This cap closes the back of a weatherproof aluminium housing and holds its controls and radio board. Coordinates (x, z) are from the tilt axis; depth runs rearward from the cap's foot.

- Housing end: 172 mm wide, z 82 to 168, corners 12 mm below and 26 mm above.
- M4 screws at (±77, 90) and (±73, 155), in steel limiters 6 mm across that reach 4 mm into the cap. The gasket is 3 mm sponge, squeezed to 2.
- Radio board, 100 × 58 mm, at depth 58; screws at x -37 and 51, z 98 and 117. A phone must reach it.
- Facing rearward: 16 mm lamp at (-44, 142.5), 12 mm button at (44, 142.5), on a 134 × 28 × 1 mm panel.
- M20 socket at (-59, 108), with a flat against turning; its plug is 27 mm across and needs shelter from rain.
- M12 vent, facing down.
- Depth limit 150 mm; -15 to +50 °C.
- 2,000 a year.

Metal would shut in the radio, so the cap is plastic. Polycarbonate is tough in the cold, and 2,000 a year justify a mould. Walls are about 3 mm thick.

The socket's shelter gives the shape. Below z = 124 the cap is 76 mm deep; above, a nose runs on to 123 mm. The socket sits in the step's face under that nose, and the top of its plug, at 121.5, just clears it. Lamp and button are in the nose's end, where a recess 2.5 mm deep takes the panel.

Four posts, 15 mm long, reach from the step's wall to the board. Open scoops lead to the end screws, and each limiter passes through a 4 mm seat, so the plastic carries only the gasket's push and not the screws' full force. A flat in the socket's hole stops it turning.

The outside narrows rearward for release from the mould. The vent's hole lies across that direction, so it is drilled afterwards, which saves a slide.

The model, in CadQuery:

```python
"""Rear cap. The brief's x and z are x and y here, and its depth is z."""

import math
import cadquery as cq

DRAFT = 1.5  # outer walls of castings and mouldings
CORE_DRAFT = 1  # long cores
SHELL_X = 86
SHELL_Z0 = 82
SHELL_Z1 = 168
SHELL_R = (12, 26)
PORTS = [(s * x, z) for x, z in ((77, 90), (73, 155)) for s in (-1, 1)]
END_SEAT = 4  # seat under the end screws
LIMITER = (4.4, 6, 8, 1)  # bore, outside, flange and its thickness; it takes the screw's force and sets the gasket's squeeze
CAP_WALL, CAP_STEP, CAP_L, CAP_STEP_Z = 3, 76, 123, 124
CAP_ROWS = [(0, SHELL_X, SHELL_Z1, SHELL_R), (CAP_STEP, 79, 164, (10, 15)), (CAP_L, 71, 160, (8, 7))]  # depth, half width, top, corner radii
FASCIA_L = 134
FASCIA_W = 28
FASCIA_Z = 142.5
FASCIA_SUNK = 2.5
LAMP_AT, BUTTON_AT, VENT_AT = (-44, FASCIA_Z), (44, FASCIA_Z), (50, 40)
SOCKET_AT, SOCKET_FLAT = (-59, 108), 9.3
LAMP_HOLE, BUTTON_HOLE, SOCKET_HOLE, VENT_HOLE = 16.2, 12.2, 20.2, 12.2
MAIN_BOARD_Z = 58
MAIN_HOLES = [(x, z) for x in (-37, 51) for z in (98, 117)]
UP = (True, True, False)


def sin(degrees):
    return math.sin(math.radians(degrees))


def cos(degrees):
    return math.cos(math.radians(degrees))


def tan(degrees):
    return math.tan(math.radians(degrees))


def lofted(*sections, ruled=True):
    """A solid through closed wires."""
    return cq.Workplane(obj=cq.Solid.makeLoft(list(sections), ruled))


def slab(z, x0, x1, y0, y1, low, high):
    """A rectangle at height z with round corners, low at y0 and high at y1."""
    return (
        cq.Workplane("XY", origin=(0, 0, z))
        .moveTo(x0 + low, y0)
        .lineTo(x1 - low, y0)
        .tangentArcPoint((low, low))
        .lineTo(x1, y1 - high)
        .tangentArcPoint((-high, high))
        .lineTo(x0 + high, y1)
        .tangentArcPoint((-high, -high))
        .lineTo(x0, y0 + low)
        .tangentArcPoint((low, -low))
        .close()
        .val()
    )


def tapered(x0, x1, y0, y1, radius, z0, z1, draft):
    """A block with round corners that narrows from z0 to z1 by its draft."""
    s = abs(z1 - z0) * tan(draft)
    return lofted(
        slab(z0, x0, x1, y0, y1, radius, radius),
        slab(z1, x0 + s, x1 - s, y0 + s, y1 - s, radius - s, radius - s),
    )


def pegs(places, d, z0, z1, draft):
    """Bosses or core pins, d across at z0, that narrow toward z1 by their draft."""
    peg = (
        cq.Workplane("XZ")
        .polyline([(0, z0), (d / 2, z0), (d / 2 - abs(z1 - z0) * tan(draft), z1), (0, z1)])
        .close()
        .revolve(360, (0, 0), (0, 1))
    )
    return cq.Workplane("XY").pushPoints(places).eachpoint(peg.val())


def end_block(rows, inset):
    """The cap before its step is cut, or with an inset its room, from the foot rearward; its underside rises by the draft."""
    sections = []
    for z, x, top, radii in rows:
        low, high = (max(r - inset, 2) for r in radii)
        sections.append(slab(z, inset - x, x - inset, SHELL_Z0 + z * tan(DRAFT) + inset, top - inset, low, high))
    return lofted(*sections, ruled=False)


def screw_channels(wall, length):
    """The scoops that lead to the four end screws, or with a wall the bulges round them."""
    r, z0 = 4.6 + wall, -1 if wall else END_SEAT
    channels = cq.Workplane("XY")
    for x, z in PORTS:
        xs = sorted((x - math.copysign(r, x), math.copysign(110, x)))
        ys = (60, z + r) if z < 100 else (z - r, 190)
        channels = channels.add(tapered(*xs, *ys, r + 1, z0, length, -CORE_DRAFT))
    return channels


def cap_block(inset):
    """The stepped rear cap's outside, or with an inset its room."""
    (z0, x0, _, _), (z1, x1, _, _) = CAP_ROWS[1:]

    def nose(z):
        x = x0 + (x1 - x0) * (z - z0) / (z1 - z0) + 0.8 - inset
        return slab(z, -x, x, CAP_STEP_Z + (z - z0) * tan(DRAFT) + inset, 190, 8 - inset, 8 - inset)

    step = (
        cq.Workplane("XY", origin=(0, 130, CAP_STEP - inset))
        .box(200, 110, 60, centered=UP)
        .cut(lofted(nose(CAP_STEP - inset), nose(CAP_L + 1)))
    )
    block = end_block(CAP_ROWS, inset).cut(step)
    if inset:
        block = block.cut(
            cq.Workplane("XY", origin=(0, 130, CAP_L - FASCIA_SUNK - inset)).box(200, 110, 60, centered=UP)
        )
    return block.cut(screw_channels(inset, CAP_L))


def cap_moulding():
    cap = (
        cap_block(0)
        .cut(cap_block(CAP_WALL))
        .cut(
            tapered(
                -FASCIA_L / 2 - 0.4,
                FASCIA_L / 2 + 0.4,
                FASCIA_Z - FASCIA_W / 2 - 0.4,
                FASCIA_Z + FASCIA_W / 2 + 0.4,
                5,
                CAP_L - FASCIA_SUNK,
                CAP_L + 1,
                -5,
            )
        )
        .union(pegs(MAIN_HOLES, 6.8, CAP_STEP - CAP_WALL, MAIN_BOARD_Z, CORE_DRAFT))
        .cut(pegs(MAIN_HOLES, 2.6, MAIN_BOARD_Z, MAIN_BOARD_Z + 11, 0.5))  # pilot for a 2.9 screw
        .cut(pegs(PORTS, LIMITER[1] + 0.3, 0, END_SEAT, CORE_DRAFT))
    )
    for place, d, z in (
        (LAMP_AT, LAMP_HOLE, CAP_L - FASCIA_SUNK),
        (BUTTON_AT, BUTTON_HOLE, CAP_L - FASCIA_SUNK),
        (SOCKET_AT, SOCKET_HOLE, CAP_STEP),
    ):
        cap = cap.cut(cq.Workplane("XY", origin=(*place, z - CAP_WALL)).circle(d / 2).extrude(CAP_WALL))
    flat = cq.Workplane(
        "XY", origin=(SOCKET_AT[0] + SOCKET_FLAT + 0.1, SOCKET_AT[1], CAP_STEP - CAP_WALL)
    ).box(1, SOCKET_HOLE / 2, CAP_WALL, centered=(False, True, False))
    return cap.union(flat)  # a flat keeps the socket from turning


VENT = cq.Plane(
    origin=(VENT_AT[0], SHELL_Z0 + VENT_AT[1] * tan(DRAFT), VENT_AT[1]),
    xDir=(1, 0, 0),
    normal=(0, -cos(DRAFT), sin(DRAFT)),
)

vent_hole = cq.Workplane(VENT).circle(VENT_HOLE / 2).extrude(2 * CAP_WALL, both=True)  # for M12 x 1.5

result = cap_moulding().cut(vent_hole)
```
